Tilts a rover's camera: this gear sits on the end of the camera's hollow pivot and is driven by an equal gear on a servo.

Distances from the outer face of the plate that carries the pivot:
- pivot: 17.85 mm diameter, ends at 15 mm, 3 mm cross hole at 5.5 mm; it can slide 0.2 mm outward, and 1.5 mm inward before the shoulder of the camera's opposite pivot meets its bush
- driving gear: aluminium, module 1, 20°, 54 teeth, from 10.1 to 17.1 mm, axis 54 mm away
- guard: inside radius 29.5 mm round the pivot's axis, inside roof at 18.5 mm

The servo stalls at 0.94 N m. The gear must come off the pivot for service, and must not touch the plate. No lubrication; damp, -15 to 40 °C. Build quantity 12 a year.

A 54 mm centre distance with 54 teeth on the other side leaves 54 here, so camera and servo turn equally far. The tip diameter is 56 mm, 1.5 mm inside the guard.

At stall the tooth force is 0.94 / 0.027 = 35 N. With a 6 mm face the root sees about 14 MPa, which acetal takes. It runs dry and quietly against the aluminium gear, and damp doesn't swell it.

The driving teeth start 10.1 mm out, so the gear has a hub 8 mm long and 30 mm across. With 2.5 mm of air to the plate, its teeth stand from 10.5 to 16.5 mm, fully in mesh. A hub 10 mm long would have only 0.5 mm of air, 1 mm too little for the pivot's 1.5 mm of inward slide, and could rub on the plate. This one keeps 2.5 - 1.5 = 1 mm. The yoke that carries both bushes is welded and can be 0.5 mm or more out in width, which adds to the slide; the hub stays clear until the yoke is 1 mm too wide. A yoke wider than that gets an acetal washer, 18 x 24 mm and 1 mm thick, between the opposite pivot's shoulder and its bush. Even after 2.5 mm of slide, 14 - 10.1 = 3.9 mm of the teeth mesh, and at stall the root sees 14 x 6 / 3.9 = 22 MPa, about a third of acetal's strength.

The bore is 17.9 mm, a close slide. A 3 mm pin through the hub carries the torque: 53 N on each side, or about 3 MPa on the plastic. Its hole leaves 1.5 mm of plastic to the hub's end, which is enough, as the pin pushes round the hub and not toward that end. Driven out, it frees the gear. The blank is turned, hobbed and cross-drilled.

The part in CadQuery (millimetres):

```python
"""Tilt gear. z = 0 is the hub's end, 2.5 mm outside the plate's outer face, as the pivot can slide inward; +z points away from the plate.
PIN_X and TILT_GEAR_X count from the camera's middle, 72 mm inside that face."""

import math
import cadquery as cq

MODULE = 1
BACKLASH = 0.08
TILT_TEETH = 54
PIN_D, PIN_X = 3, 77.5
TILT_GEAR_X, TILT_GEAR_BORE, TILT_GEAR_HUB_D, TILT_GEAR_HUB_L, TILT_GEAR_W = 74.5, 17.9, 30, 8, 6


def polar(r, angle):
    return r * math.cos(math.radians(angle)), r * math.sin(math.radians(angle))


def gear_section(workplane, teeth):
    """Involute spur teeth, 20 degrees; a tooth points along +x."""
    pitch_r, pressure = MODULE * teeth / 2, math.radians(20)
    base, root, tip = pitch_r * math.cos(pressure), pitch_r - 1.25 * MODULE, pitch_r + MODULE
    middle = (root + tip) / 2
    involute = lambda a: math.tan(a) - a
    half = lambda r: math.degrees((math.pi * MODULE / 2 - BACKLASH) / (2 * pitch_r) + involute(pressure) - involute(math.acos(base / r)))
    section = workplane.moveTo(*polar(root, half(root) - 360 / teeth))
    for k in range(teeth):
        at = k * 360 / teeth
        section = (
            section.lineTo(*polar(root, at - half(root)))
            .threePointArc(polar(middle, at - half(middle)), polar(tip, at - half(tip)))
            .threePointArc(polar(tip, at), polar(tip, at + half(tip)))
            .threePointArc(polar(middle, at + half(middle)), polar(root, at + half(root)))
        )
    return section.close()


teeth = gear_section(cq.Workplane("XY", origin=(0, 0, TILT_GEAR_HUB_L)), TILT_TEETH).extrude(TILT_GEAR_W)
pin_hole = (
    cq.Workplane("YZ", origin=(0, 0, PIN_X - TILT_GEAR_X))
    .circle(PIN_D / 2)
    .extrude(TILT_GEAR_HUB_D, both=True)
)

result = (
    cq.Workplane("XY")
    .circle(TILT_GEAR_HUB_D / 2)
    .extrude(TILT_GEAR_HUB_L)
    .union(teeth)
    .faces(">Z")
    .workplane(origin=(0, 0, 0))
    .hole(TILT_GEAR_BORE)
    .edges("%CIRCLE")
    .filter(lambda e: abs(e.radius() - TILT_GEAR_BORE / 2) < 0.01)
    .chamfer(0.5)
    .cut(pin_hole)
)
```
